- For service, the 20 kg mechanism of a benchtop machine is unscrewed and slides 50 mm forward out of its case. This part is the track on one side; there is one left and one right.
- Datum, mm: x inward from the side panel's flat inner face, which carries the track; y rearward from the inside of the case's front.
- Two things rest on the track at one level: a 14 mm round pillar along y, with its axis at x 35.5, and the lower edge of a 10 mm thick plate, from x 19 to 40.5.
- The pillar ends where the plate begins: at y 78 in the working position, at y 28 when drawn out.
- The plate leaves room only up to x 40.5.
- A stop, 16×20, will stand on the track at x 11–27, y 8–28.
- Load: half the mechanism, 98 N.
- Indoors, dusty; 1,000 a year.

A level track on an upright wall calls for an angle. I laser-cut it from 2 mm DC01 and bend it once, with a 3 mm inside radius. The 20 mm leg is welded to the side panel, and the part is powder-coated with the case.

The track is 39.5 mm wide. That carries it 4 mm past the line on which the pillar rests, and ends it 1 mm short of the plate's limit. Its 88 mm length runs from y 1 to 89, so the plate stays on it through the whole stroke.

The worst case is the mechanism drawn out, when it rests on the front 37 mm only. From the pillar to the middle of the leg's sheet the lever is 34.5 mm: 98 × 34.5 / (37 × 2² / 6) = 137 N/mm² at most, as the unloaded rear length helps. DC01 yields at about 140 or more.

Both ends are alike, so one pattern serves left and right. The free corners are rounded to 2 mm.

CAD program (CadQuery, mm):

```python
"""Runner. Its leg lies on z = 0 and is welded to a side panel; the plate and the pillar slide on its top, y = 0.

Here z is the brief's x, y points up, and x runs along the track from its middle, which is at the brief's y 45.
"""

import cadquery as cq

SHEET, BEND_R = 2, 3
RUNNER = (39.5, 88, 20)

width, length, leg = RUNNER
runner = (
    cq.Workplane("YZ")
    .polyline([(0, 0), (0, width), (-SHEET, width), (-SHEET, SHEET), (-leg, SHEET), (-leg, 0)])
    .close()
    .extrude(length / 2, both=True)
)
for inset in (0, SHEET):
    runner = runner.edges(cq.selectors.NearestToPointSelector((0, -inset, inset))).fillet(BEND_R + SHEET - inset)
runner = runner.edges("|Y and >Z").fillet(2)

result = runner
```
